- Rear wall of a sealed, oil-filled transformer tank. It cools the oil and gives way as the oil's volume changes.
- Datum: the tank's rear plane, its middle, and the ground. All joining faces lie in that plane.
- Below, the tank floor's upstand ends at 50 mm. Above, the cover's frame reaches down to 637 mm. At the sides, the lower end plates end 354 mm and the end walls' lips 365.5 mm from the middle.
- M12 foundation bolts stand 220 mm either side of the middle and 195 mm behind the plane. A 26 mm socket reaches them from above.
- Two 6 mm rods are welded across the fins' ends, one above and one below, 155 mm behind the plane. They hold the fins at their pitch.
- Room: 280 mm behind the plane, between bolt heads at 35 mm and cover bolts ending at 669 mm.
- From slack at +40 °C, the oil shrinks by 6.4 litres at -40 °C. When hot it swells until a valve lifts at 0.05 bar.
- A surge of 0.5 bar must be held once; a lasting bulge is allowed.
- Both pressures are those at the valve, 919 mm above the ground. The oil's head adds about 0.075 bar at the wall's foot.
- Most of 1,105 W leaves here, outdoors, by natural convection.
- 500 a year.

The wall has to be tight and springy at once, so it is folded from 1 mm S235 strip into 17 hollow fins, each open to the oil. Folding leaves every fin open at top and bottom, so these 34 ends are closed with 1 mm sheet, welded oil-tight.

- **Depth, 215 mm:** at equal pressure the swept volume grows with the fifth power of depth. Fins of 185 mm would sweep (185/215)^5, or 47 %, as much.
- **Area:** 17 × 2 × 0.215 × 0.625 = 4.6 m². Taking in 6.4 litres moves each face 6.4/4.6 = 1.4 mm on average. The 9 mm oil channel then still averages 6.2 mm.
- **Pitch, 40 mm:** fins 11 mm wide leave gaps of 29 mm. The bolts at 220 mm fall midway between the fins at 200 and 240 mm, so the 26 mm socket has 1.5 mm each side.
- **Height, 625 mm:** from 40 to 665 mm it laps the floor's upstand by 10 mm and the frame by 28 mm.
- **Edges:** the folded wall is 731 mm long, so it ends flush with the end walls' lips for an edge weld.

The tip and root folds have a 2 mm inside radius: 1 mm sheet can't be folded sharp, and the roots bend as hard as the tips. The fatigue life of both needs a pressure-cycle test. The rounded roots widen each fin's mouth from 9 mm to 9 + 2 × 3 = 15 mm at the rear plane. The end sheets widen with it, so the wall's upper and lower edges stay flat for their welds.

CAD program (build123d, mm):

```python
"""Rear fin wall. y = 0 is the tank's rear plane; x = 0 is the wall's end, 365.5 from the tank's middle; z = 0 is its lower edge, 40 above the ground."""

from build123d import *

TANK_L = 708
REAR_WALL_H = 625
SEAM_LIP = 11.5
FIN_WALL_L = TANK_L + 2 * SEAM_LIP
REAR_FINS = {"count": 17, "pitch": 40, "depth": 215, "height": REAR_WALL_H, "width": 11, "sheet": 1}  # sized for the oil's swell
FIN_FOLD_R = 2


def row(count, pitch, middle=0):
    return [middle + (i - (count - 1) / 2) * pitch for i in range(count)]


def fin_wall(count, pitch, depth, height, width, sheet):
    """Hollow fins, folded from one strip and open to the oil over its height; their sides spring out and in as the oil swells and shrinks."""
    roots, from_wall = [(x, 0, height / 2) for x in row(count, pitch, FIN_WALL_L / 2)], (Align.CENTER, Align.MIN, Align.CENTER)
    with BuildPart() as wall:
        Box(FIN_WALL_L, sheet, height, align=Align.MIN)
        with Locations(*roots):
            Box(width, depth, height, align=from_wall)
        fillet(wall.edges().filter_by(Axis.Z).group_by(Axis.Y)[-1], FIN_FOLD_R + sheet)
        fillet(wall.edges().filter_by(Axis.Z).group_by(Axis.Y)[1].sort_by(Axis.X)[1:-1], FIN_FOLD_R)  # the roots, without the wall's own ends
        ends = wall.faces().filter_by(Axis.Z)
        with Locations(*roots):
            Box(width - 2 * sheet, depth - sheet, height, align=from_wall, mode=Mode.SUBTRACT)
        fillet(wall.edges().filter_by(Axis.Z).group_by(Axis.Y)[-2], FIN_FOLD_R)
        fillet(wall.edges().filter_by(Axis.Z).group_by(Axis.Y)[0].sort_by(Axis.X)[1:-1], FIN_FOLD_R + sheet)
        for end in ends:
            extrude(end, -sheet)  # the sheets that close the fins, out to the rear plane
    return wall.part


result = fin_wall(**REAR_FINS)
```
